Between a turntable's spindle and the magnet ring of its motor we need a hub that passes on 12 N m at peak, without play when the motor reverses.

Datum: the step on the spindle, with distances toward its free end. The shaft is 38 across from 0 to 31.8. A 6 mm wide key, 20 long and centred at 13, stands 2.5 out of it. The magnet ring has a 72 bore and an 85.8 outside, and must lie from −2 to 27. An encoder hub, 76 across, is screwed to the shaft's end and presses back at 27.

A locknut of 62 diameter turns with the shaft and ends at −1. Fixed metal begins at −5. The stator's bore is 87, and the magnets pull hard toward it during fitting and removal.

It runs warm, indoors, at up to 50 rpm. 60 a year.

The hub is turned from 6061-T6, with the 38 bore and the rotor seat cut in one chucking so that the magnets run true in their 0.6 mm gap.

It is 27 long from the step, so the encoder hub clamps it endwise against the spindle. That clamping keeps the key from rattling. Should the key take the full 12 N m, it presses with 630 N on about 35 mm² of keyway, or 18 MPa, which is light for this alloy.

The magnet ring is bonded on a 71.97 seat against a 78 shoulder at −2. To reach back that far, the hub is hollowed to 64 around the locknut, leaving 1 mm all round, and it stops 1 mm short of the fixed metal.

Two M5 threads in the outer face take a puller, which lets the rotor in against its magnets and draws it out again.

The model, in CadQuery:

```python
"""Spin rotor hub."""

import math
import cadquery as cq

PITCH = {2: 0.4, 2.5: 0.45, 3: 0.5, 4: 0.7, 5: 0.8, 6: 1, 8: 1.25, 10: 1.5, 16: 1.5, 20: 1.5}  # M16 and M20 are fine
TAP_DRILL = {2: 1.6, 2.5: 2.05, 3: 2.5, 4: 3.3, 5: 4.2, 6: 5, 8: 6.8, 10: 8.5, 16: 14.5, 20: 18.5}
DRILL_POINT = 140
LEAD_IN = 0.5

SPIN_BEARING = (50, 72, 12, 6.35, 20)
RACE_W = 12
SPACER_W = 6
PAIR_W = 2 * RACE_W + SPACER_W
NUT_W = 8
NUT_WALL = 6
MOTOR_BORE = 72
MAGNET_END = 2
SPIN_STACK = 25
ROTOR_SHOULDER = 78
SHAFT_END_D = 38
SPIN_RACE = 44
SPIN_NUT = SPIN_RACE + PAIR_W
SPIN_STATOR = SPIN_NUT + NUT_W + 1
SPIN_HUB = SPIN_STATOR + SPIN_STACK + MAGNET_END
KEY_W = 6
SPIN_HUB_PULLS = [(0, 56 / 2), (0, -56 / 2)]


def tapped(size, depth):
    """Cutter for a blind tapped hole, with its mouth at the origin and z out of the metal."""
    bore = TAP_DRILL[size]
    drilled = depth + 3 * PITCH[size]
    point = bore / 2 / math.tan(math.radians(DRILL_POINT / 2))
    return (
        cq.Workplane("XZ")
        .polyline([(0, 0), (size / 2, 0), (size / 2, -depth), (bore / 2, -depth),
                   (bore / 2, -drilled), (0, -drilled - point)])
        .close()
        .revolve(360, (0, 0, 0), (0, 1, 0))
    )


SPIN_ROTOR_AT, NUT_ROOM = SPIN_STATOR - MAGNET_END, SPIN_BEARING[0] + 2 * NUT_WALL + 2
HUB_TOP = SPIN_HUB - SPIN_STATOR
SHOULDER_Z = SPIN_ROTOR_AT - SPIN_STATOR
SPIN_ROTOR_HUB = [
    (ROTOR_SHOULDER / 2, SHOULDER_Z - 2),
    (ROTOR_SHOULDER / 2, SHOULDER_Z),
    ((MOTOR_BORE - 0.03) / 2, SHOULDER_Z),
    ((MOTOR_BORE - 0.03) / 2, HUB_TOP),
    (SHAFT_END_D / 2, HUB_TOP),
    (SHAFT_END_D / 2, 0),
    (NUT_ROOM / 2, 0),
    (NUT_ROOM / 2, SHOULDER_Z - 2),
]
KEYWAY_TO = SHAFT_END_D / 2 + 2.8  # DIN 6885

hub = cq.Workplane("XZ").polyline(SPIN_ROTOR_HUB).close().revolve(360, (0, 0, 0), (0, 1, 0))

# both ends of the bore, then both edges of the shoulder
hub = hub.edges(cq.selectors.RadiusNthSelector(0)).chamfer(LEAD_IN)
hub = hub.edges(cq.selectors.RadiusNthSelector(-1)).chamfer(0.3)

# lead-ins for the rotor and for the nut
hub = hub.faces(">Z").edges(cq.selectors.RadiusNthSelector(-1)).chamfer(LEAD_IN)
hub = hub.faces("<Z").edges(cq.selectors.RadiusNthSelector(0)).chamfer(LEAD_IN)

# keyway
hub = hub.cut(cq.Workplane("XY").box(KEYWAY_TO, KEY_W, HUB_TOP, centered=(False, True, False)))

# for the puller that lets the rotor in and draws it out
for x, y in SPIN_HUB_PULLS:
    hub = hub.cut(tapped(5, 10).translate((x, y, HUB_TOP)))

result = hub
```
